Coolant and knocks must be kept off the encoder at the back of a rented servo motor, to IP65. The cover sits on the motor's rear shield: from that seat as datum, a 73.9 mm pilot rises 3 mm, an O-ring lies between 100 and 105.4 mm, and four M4 threads stand on an 85 mm circle. Inside, the encoder and its board are 56 mm across, with fixing feet out to 73 mm, and their cables reach almost 65 mm back, where a flat lid with three M4 screws on a 117 mm circle and an O-ring of 105 x 2 mm closes the room. A feedback socket with a 28 mm square flange, four M2.5 screws on a 21.5 mm square and a flat gasket of 18 mm bore points out sideways 18 mm from the seat; 1,500 a year.

A round pot with a flat for the socket suits gravity die casting in A356, with 1° of draft inside and out. It is 65 mm long and 116.5 across at the foot, with a wall of 8 mm there and 6 at the mouth.

The four fixing screws pass through a 6 mm floor inside the pot. They lie within both O-rings, so their holes need no seals. The 74 mm hole in the floor centres on the shield's pilot.

The lid's screws have to stay outside its O-ring, where the wall is too thin for an M4 thread. Three ribs down the outside take them, 13 mm deep.

The socket's pad is milled flat 63.5 mm from the axis, with a 16 mm hole for the wires. Both seals here, the lid's and the socket's, lie in grooves, so the faces close metal on metal and pass the earth on.

The part in CadQuery (millimetres):

```python
"""Encoder housing."""

import math
import cadquery as cq

CLEARANCE = {2.5: 2.9, 3: 3.4, 4: 4.5, 5: 5.5, 8: 9}  # ISO 273, medium
LEAD_IN = 0.8
CORD_GROOVE_W = 2.7
CORD_GROOVE_DEPTH = 1.55
GASKET_GROOVE_W = 3.4
GASKET_GROOVE_DEPTH = 1.2
POCKET_FILLET = 3
BOSS_D = 74
COVER_L = 65
COVER_D, COVER_DRAFT = 116.5, 1
COVER_BORE, COVER_FLOOR, LID_RING_D = 100, 6, 105
RIB_COUNT, RIB_CIRCLE, RIB_R, RIB_BLEND = 3, 117, 6.6, 3
PAD_W, PAD_L, PAD_TOP = 30, 34, 63.5
PAD_HOLE, FEEDBACK_AT, FEEDBACK_GASKET_D = 16, 18, 18
COVER_SCREW = 4
COVER_SCREW_CIRCLE = 85
LID_THREAD = 13
FEEDBACK_PATTERN = 21.5
FEEDBACK_SCREW = 2.5
FEEDBACK_THREAD = 6


def polar(r, angle):
    return r * math.cos(math.radians(angle)), r * math.sin(math.radians(angle))


def circle_of(d, count, start=0):
    return [polar(d / 2, start + k * 360 / count) for k in range(count)]


def corners(a, b):
    return [(a, b), (-a, b), (-a, -b), (a, -b)]


def tan(angle):
    return math.tan(math.radians(angle))


def ring_groove(plane, bore, width, depth):
    """A seal's groove in the face that lies on the plane."""
    return cq.Workplane(plane).circle(bore / 2 + width).circle(bore / 2).extrude(-depth)


COVER_SCREWS = circle_of(COVER_SCREW_CIRCLE, 4, 45)
RIBS = circle_of(RIB_CIRCLE, RIB_COUNT, 30)
FEEDBACK_SCREWS = corners(FEEDBACK_PATTERN / 2, FEEDBACK_PATTERN / 2)
PAD_PLANE = cq.Plane((0, PAD_TOP, FEEDBACK_AT), (1, 0, 0), (0, 1, 0))
LID_PLANE = cq.Plane((0, 0, COVER_L), (1, 0, 0), (0, 0, 1))


def in_rib_corner(v):
    """Whether a vertex of the outline is where a rib meets the round wall."""
    on_wall = abs(math.hypot(v.X, v.Y) - COVER_D / 2) < 0.01
    return on_wall and any(abs(math.dist((v.X, v.Y), rib) - RIB_R) < 0.01 for rib in RIBS)


def cover_outline():
    """The encoder housing's section at its foot, with its three screw ribs."""
    return (
        cq.Sketch()
        .circle(COVER_D / 2)
        .push(RIBS)
        .circle(RIB_R)
        .reset()
        .clean()
        .vertices()
        .filter(in_rib_corner)
        .fillet(RIB_BLEND)
        .reset()
    )


def cover_bore(z):
    return COVER_BORE + 2 * z * tan(COVER_DRAFT)


def cover_casting():
    """The encoder housing before its holes and grooves, with the socket's pad."""
    foot = PAD_W / 2 + PAD_L * tan(COVER_DRAFT)
    pad = (
        cq.Workplane("XZ", origin=(0, PAD_TOP, 0))
        .polyline([(-foot, 0), (foot, 0), (PAD_W / 2, PAD_L), (-PAD_W / 2, PAD_L)])
        .close()
        .extrude(PAD_W / 2)
    )
    room = (
        cq.Workplane("XY", origin=(0, 0, COVER_FLOOR))
        .circle(cover_bore(COVER_FLOOR) / 2)
        .extrude(COVER_L - COVER_FLOOR, taper=-COVER_DRAFT)
        .faces("<Z")
        .edges()
        .fillet(POCKET_FILLET)
    )
    return (
        cq.Workplane("XY")
        .placeSketch(cover_outline())
        .extrude(COVER_L, taper=COVER_DRAFT)
        .union(pad)
        .cut(room)
    )


boss_seat = (
    cq.Workplane("XZ")
    .polyline([
        (0, 0),
        ((BOSS_D + LEAD_IN) / 2, 0),
        (BOSS_D / 2, LEAD_IN / 2),
        (BOSS_D / 2, COVER_FLOOR),
        (0, COVER_FLOOR),
    ])
    .close()
    .revolve(360, (0, 0), (0, 1))
)
cover_holes = (
    cq.Workplane("XY")
    .pushPoints(COVER_SCREWS)
    .circle(CLEARANCE[COVER_SCREW] / 2)
    .extrude(COVER_FLOOR)
)
lid_holes = cq.Workplane(LID_PLANE).pushPoints(RIBS).circle(COVER_SCREW / 2).extrude(-LID_THREAD)
socket_hole = cq.Workplane(PAD_PLANE).circle(PAD_HOLE / 2).extrude(-PAD_HOLE)
feedback_holes = (
    cq.Workplane(PAD_PLANE)
    .pushPoints(FEEDBACK_SCREWS)
    .circle(FEEDBACK_SCREW / 2)
    .extrude(-FEEDBACK_THREAD)
)

result = (
    cover_casting()
    .cut(boss_seat)
    .cut(cover_holes)
    .cut(lid_holes)
    .cut(ring_groove(LID_PLANE, LID_RING_D, CORD_GROOVE_W, CORD_GROOVE_DEPTH))
    .cut(socket_hole)
    .cut(ring_groove(PAD_PLANE, FEEDBACK_GASKET_D, GASKET_GROOVE_W, GASKET_GROOVE_DEPTH))
    .cut(feedback_holes)
)
```
